One joint in a robot's upper arm is closed with screws from outside, and we want them covered. People lean on the arm and bump into it, so the cover should be soft. The firm's mechanics must be able to roll it back without tools.

The seat is a cylinder 88 mm in diameter and 20 mm long. At both ends the arm goes on at 89.4 mm. In the seat lie sixteen countersunk M4 heads and eight slits 4 mm wide. The heads are flat and the seat is round, so they lie just below flush at the middle, but their edges stand up to 0.2 mm proud at two sides. Sealant inside the joint keeps water out, so the cover needn't seal. Before the joint is closed, the part waits on the 89.4 mm tube beside its seat. One per arm, 1,000 a year.

A stretched ring needs no fastening, and silicone stays elastic after years under tension. It is pressed in a shut mould.

The bore is 87.2 mm. On the 88 mm seat the ring is stretched by 0.9%, so it grips lightly. While it waits on the 89.4 mm tube it is stretched by 2.5%, still easy to slide by hand.

The length is 20 mm, the whole seat, so the steps at both ends keep it from wandering. The wall is 1.4 mm. That bridges the 4 mm slits and screw recesses, and leaves the band about 0.7 mm proud of the arm, where it meets a knock before the paint does. Over the edges of the screw heads the soft wall bulges by up to 0.2 mm more, which does no harm. The edges have a 0.3 mm chamfer.

The model, in CadQuery:

```python
"""Band."""

import cadquery as cq

BAND_H = 20
BAND_D = 90
BAND_SEAT = 88

result = (
    cq.Workplane("XY")
    .circle(BAND_D / 2)
    .circle((BAND_SEAT - 0.8) / 2)
    .extrude(BAND_H)
    .edges("%CIRCLE")
    .chamfer(0.3)
)
```
